Inside a robot's forearm, an encoder reads how far the forearm has rolled about its own axis. It needs a carrier.

- Three posts with M3 threads, evenly spaced 34.5 mm from the axis, one of them straight to the right.
- Encoder: body 40 mm across and 8 mm thick, with two M3 threads 16 mm to the right and left of the axis. It has its own bearings, so it loads its carrier very little.
- A 16 mm cable tube turns in the middle.
- The forearm's tube slides over everything last. Inside it is an octagon, 78 mm across flats.
- Once the tube is on, an M3 screw closes a thread in its upper left flat, 10 mm up the flat from its middle and 2 mm beyond the posts' ends. Its tip stands 2 mm inside the octagon.
- Leads up to 2.5 mm thick, from motor and brake, have to get past lengthways.
- Dry. 100 a year.

The load is next to nothing; the room decides. Three posts suggest a triangle, and a triangle leaves three wide gaps to the octagon for the leads, which a disc would close.

It is cut by laser from 2 mm 5052-H32 sheet, flat, with no second operation. The corners are rounded at 4 mm and reach 37.5 mm from the axis, so the tube slides over with 1.5 mm to spare. At the posts that still leaves 3 mm from hole centre to edge, enough for an M3 button head.

The closing screw sets that reach. With corners at 38 mm its tip would end 0.16 mm from the upper left one, and the plate can shift by 0.2 mm on its screws, so the two could touch. At 37.5 mm the corner clears the tip by 0.6 mm.

The sides lie 20.75 mm from the axis, so the 40 mm encoder rests fully on the plate. An 18 mm hole clears the turning tube by 1 mm all round. The two encoder screws come through from behind, in 3.4 mm holes.

CAD program (build123d, mm):

```python
"""Roll encoder plate. X points up, Y to the right and Z from the posts to the encoder; z = 0 lies on the posts."""

import math
from build123d import *

TUBE_D = 16
ENCODER_SCREWS = [(0, -16), (0, 16)]
CLEAR = {2.5: 2.9, 3: 3.4, 4: 4.5, 5: 5.5, 6: 6.6}
CUT = Mode.SUBTRACT
ORIGIN = [(0, 0)]


def polar(radius, angle, centre=(0, 0)):
    return centre[0] + radius * math.cos(math.radians(angle)), centre[1] + radius * math.sin(math.radians(angle))


def ring(pcd, count, start=0, centre=(0, 0)):
    """The places on a bolt circle."""
    return [polar(pcd / 2, start + 360 * k / count, centre) for k in range(count)]


def rounded(*corners):
    """A face through corners (x, y) or (x, y, radius)."""
    ends = []
    for before, here, after in zip(corners[-1:] + corners[:-1], corners, corners[1:] + corners[:1]):
        p, radius = Vector(here[:2]), here[2] if len(here) > 2 else 0
        u, v = (Vector(before[:2]) - p).normalized(), (Vector(after[:2]) - p).normalized()
        half = math.radians(u.get_angle(v)) / 2
        reach = radius / math.tan(half)
        ends.append((p + u * reach, p + (u + v).normalized() * (radius / math.sin(half) - radius) if radius else None, p + v * reach))
    edges = []
    for (start, middle, end), (onward, _, _) in zip(ends, ends[1:] + ends[:1]):
        if middle is not None:
            edges.append(Edge.make_three_point_arc(start, middle, end))
        if (onward - end).length > 1e-6:
            edges.append(Edge.make_line(end, onward))
    face = Face(Wire(edges))
    return face if face.normal_at().Z > 0 else -face


def lay(axis, spot=(0, 0), at=0, side=1):
    """A place with its z along side * axis. On X a spot is (y, z), on Y (x, z), on Z (x, y); axis may also be a plane."""
    plane = {"X": Plane.YZ.offset(at), "Y": Plane.XZ.offset(-at), "Z": Plane.XY.offset(at)}[axis] if isinstance(axis, str) else axis.offset(at)
    turned_over = (side < 0) != (isinstance(axis, str) and axis == "Y")
    return plane.location * Pos(*spot) * Rot(180 * turned_over, 0, 0)


def prism(axis, a, b, face, mode=Mode.ADD):
    """Extrudes a face along an axis from a to b."""
    place = lay(axis, at=a, side=-1 if isinstance(axis, str) and axis == "Y" else 1)
    extrude(place * face, amount=abs(b - a), dir=Plane(lay(axis, side=1 if b > a else -1)).z_dir, mode=mode)


def half_section(profile):
    """The face of a profile of (diameter, z) or (diameter, z, chamfer)."""
    points = [Vector(p[0] / 2, p[1]) for p in profile]
    corners = []
    for k, p in enumerate(points):
        size = profile[k][2] if len(profile[k]) > 2 else 0
        corners += [p + (q - p).normalized() * size for q in (points[k - 1], points[(k + 1) % len(points)])] if size else [p]
    return Face(Wire.make_polygon([(p.X, 0, p.Y) for p in corners]))


def bored(axis, spots, a, b, profile):
    """Cuts a round hollow of (diameter, depth) at each spot, from the face at a toward b."""
    tool = Solid.revolve(half_section([(0, profile[0][1]), *profile, (0, profile[-1][1])]), 360, Axis.Z)
    with Locations(*[lay(axis, spot, a, 1 if b > a else -1) for spot in spots]):
        add(tool, mode=CUT)


def holes(axis, spots, d, a, b):
    bored(axis, spots, a, b, [(d, 0), (d, abs(b - a))])


ROLL_BRAKE_PCD = 69

with BuildPart() as plate:
    prism("Z", 0, 2, rounded(*[(*p, 4) for p in ring(ROLL_BRAKE_PCD + 14, 3, 90)]))  # clears the closing screw's tip
    holes("Z", ORIGIN, TUBE_D + 2, 2, 0)
    holes("Z", ENCODER_SCREWS + ring(ROLL_BRAKE_PCD, 3, 90), CLEAR[3], 2, 0)

result = plate.part
```
